Four of these hold a power bank still in its printed bed while the device it feeds is jerked hard.
- Each sits in a rectangular seat, 30.5 x 7.5 mm and 0.5 mm deep.
- The power bank's flat side lies 0.5 mm from the bed's face, so 1 mm is left from the seat's floor.
- The piece must keep pressing in spite of print tolerances, and must not mark the case.
- It has to stay in its seat when the power bank is taken out.
- Yearly need: 20.

Foam 1.5 mm thick is squeezed by a third in the 1 mm space. It still presses if the print comes out a few tenths wide, and it is soft on the case. Closed cells help it to spring back.

The outline is 30 x 7 mm, which leaves 0.25 mm all round in the seat for the foam to spread. Corners are R1. It is cut by laser from sheet that sticks on one side, so it stays behind when the power bank is lifted out.

The part in FreeCAD (millimetres):

```python
"""Bank pad."""

import FreeCAD as App
import Part
from FreeCAD import Vector

BANK_PAD = (30, 7, 1.5)
BANK_PAD_R = 1

length, width, height = BANK_PAD
pad = Part.makeBox(length, width, height, Vector(-length / 2, -width / 2, 0))
corners = [
    e for e in pad.Edges
    if abs(e.BoundBox.ZLength - height) < 0.01
]
pad = pad.makeFillet(BANK_PAD_R, corners)

result = pad
Part.show(result)
```
